A fighting robot of 2.5 kg falls on its front and is hit there. This piece covers the trunk's frame from the front, turns blows aside and carries the head. Two a year, and weight counts.

Millimetres from the waist axis at hip height; x left, y back, z up.
- Frame: flat front at y -18.5, up to x ±76.75. Screws come through it from behind at (x, z) ±22, 143 and ±40, 97.
- Two M3 bolts arrive from the back at ±73, 137.5. They must find a firm thread, since they brace the shoulders against 3.8 N m.
- Head: its base slopes down toward the front at 24.4° and passes y -17, z 151.3. Two screws enter it from below, at x ±4.5, 9 down the slope.
- The pelvis, with its top at z 39.5, turns ±90° underneath.
- The arms turn beyond x ±79.5.

A flat front would take every blow square. I use a wedge instead: two faces meet in a keel 57 mm ahead of the frame, so a fist slides off to either side. The roof takes the head's slope of 24.4°.

It is a hollow PETG print, made on its open back in 0.12 mm layers for the sake of the flat slopes. The skin is 1.6 mm for weight. Six posts of 7.5 mm run from the frame forward to the skin. Four have pilot holes for the screws, and the two outer ones hold M3 heat-set inserts, because the bracing bolts need a thread that won't strip.

The keel's lower point is cut off at z 41, which leaves 1.5 mm over the turning pelvis. Rounded fronts close the shoulder bays at both sides, and stay inside x ±76.75.

The part in CadQuery (millimetres):

```python
"""Chest shell."""

import cadquery as cq

SHOULDER_X, SHOULDER_Z = 79.5, 117.5  # inner face of the shoulder base, on the shoulder pitch axis, from the middle of the hips
SERVO_HEAD = 11
HUB_RISE = 4.75
WALL, SKIN = 2, 1.6  # printed walls, and those of the shells
PLAY = 0.25  # a side, in printed pockets
TAP_PILOT = 2.3
TAP_FREE = 3.2
INSERT_D = 4
INSERT_L = 4
FRAME_X = SHOULDER_X - HUB_RISE + WALL  # outside of the shoulder bays
FRAME_BAY = SHOULDER_Z - SERVO_HEAD - PLAY - WALL
FRAME_FRONT = -18.5
BAY_BOLTS = [(-73, 137.5), (73, 137.5)]  # through cover and end wall into the chest: they close each bay to a box
CHEST_WEDGE = dict(y=-22, high=(FRAME_X, 149), low=(58.5, 82), keel=(-76, 124.5), tip=40)
CHEST_TIP = 41  # the keel's point is cut off here
CHEST_SCREWS = [(-22, 143), (22, 143), (-40, 97), (40, 97)]
HEAD_Y = -17
HEAD_SCREWS = [(-4.5, -9), (4.5, -9)]


def both_sides(half):
    """The corners of a right half, bottom to top, followed by their mirror images."""
    return [*half, *[(-x, z) for x, z in reversed(half) if x]]


def front_plane(y):
    """Across the robot at y: sketch x and y are x and z, and its normal points forward."""
    return cq.Workplane("XZ", origin=(0, y, 0))


def side_plane(x):
    """Along the robot at x: sketch x and y are y and z."""
    return cq.Workplane("YZ", origin=(x, 0, 0))


def wedge_planes(y, high, low, keel, tip):
    """Roof, underside and the two faces of a wedge, looking outward. Its side edges run from high to low at y;
    its keel starts at keel (y, z) and runs down to the height tip."""
    a, b, k = cq.Vector(high[0], y, high[1]), cq.Vector(low[0], y, low[1]), cq.Vector(0, *keel)
    face = (k - a).cross(b - a).normalized()
    point = cq.Vector(0, k.y - face.z * (tip - k.z) / face.y, tip)
    return [
        cq.Plane(k, (1, 0, 0), (0, k.z - a.z, a.y - k.y)),
        cq.Plane(point, (1, 0, 0), (0, b.z - point.z, point.y - b.y)),
        cq.Plane(k, normal=face),
        cq.Plane(k, normal=(-face.x, face.y, face.z)),
    ]


def wedge(sizes, half, back, inset=0.0):
    """The wedge within a front view, from y = back forward; with inset, the room inside it."""
    solid = front_plane(back).polyline(both_sides(half)).close().extrude(back - sizes["keel"][0] + 5)
    for plane in wedge_planes(**sizes):
        solid = solid.cut(cq.Workplane(plane).workplane(offset=-inset).rect(400, 400).extrude(200))
    return solid


def head_plane():
    """The chest's roof under the middle of the head."""
    roof = wedge_planes(**CHEST_WEDGE)[0]
    origin = roof.origin + roof.yDir * ((HEAD_Y - roof.origin.y) / roof.yDir.y)
    return cq.Workplane(cq.Plane(origin, roof.xDir, roof.zDir))


high, low = CHEST_WEDGE["high"], CHEST_WEDGE["low"]
slant = (high[0] - low[0]) / (high[1] - low[1])


def front_view(inset):
    return [(low[0] - slant * (low[1] - 30) - inset, 30), (high[0] - inset, high[1]), (high[0] - inset, 160)]


room = (
    wedge(CHEST_WEDGE, front_view(WALL + 1), FRAME_FRONT, SKIN)
    .edges().filter(lambda e: e.BoundingBox().ymin < -40)
    .fillet(0.8)
)
posts = front_plane(FRAME_FRONT).pushPoints(CHEST_SCREWS + BAY_BOLTS).circle(3.75).extrude(50)

shell = (
    wedge(CHEST_WEDGE, front_view(0), FRAME_FRONT)
    .edges().filter(lambda e: e.BoundingBox().ymin < -40)
    .fillet(1.2)
    .cut(cq.Workplane("XY", origin=(0, 0, CHEST_TIP)).rect(400, 400).extrude(-100))
)
for x in (60, -FRAME_X):  # rounded fronts of the shoulder bays
    shell = shell.union(
        side_plane(x)
        .moveTo(-21.5, 111)
        .lineTo(FRAME_FRONT, FRAME_BAY)
        .lineTo(FRAME_FRONT, 147)
        .lineTo(-21, 147)
        .threePointArc((-25, 129), (-21.5, 111))
        .close()
        .extrude(FRAME_X - 60)
    )

result = (
    shell.cut(room.cut(posts))
    .cut(front_plane(FRAME_FRONT).pushPoints(CHEST_SCREWS).circle(TAP_PILOT / 2).extrude(8.5))
    .cut(front_plane(FRAME_FRONT).pushPoints(BAY_BOLTS).circle(INSERT_D / 2).extrude(INSERT_L + 0.2))
    .cut(head_plane().pushPoints(HEAD_SCREWS).circle(TAP_FREE / 2).extrude(-SKIN))
)
```
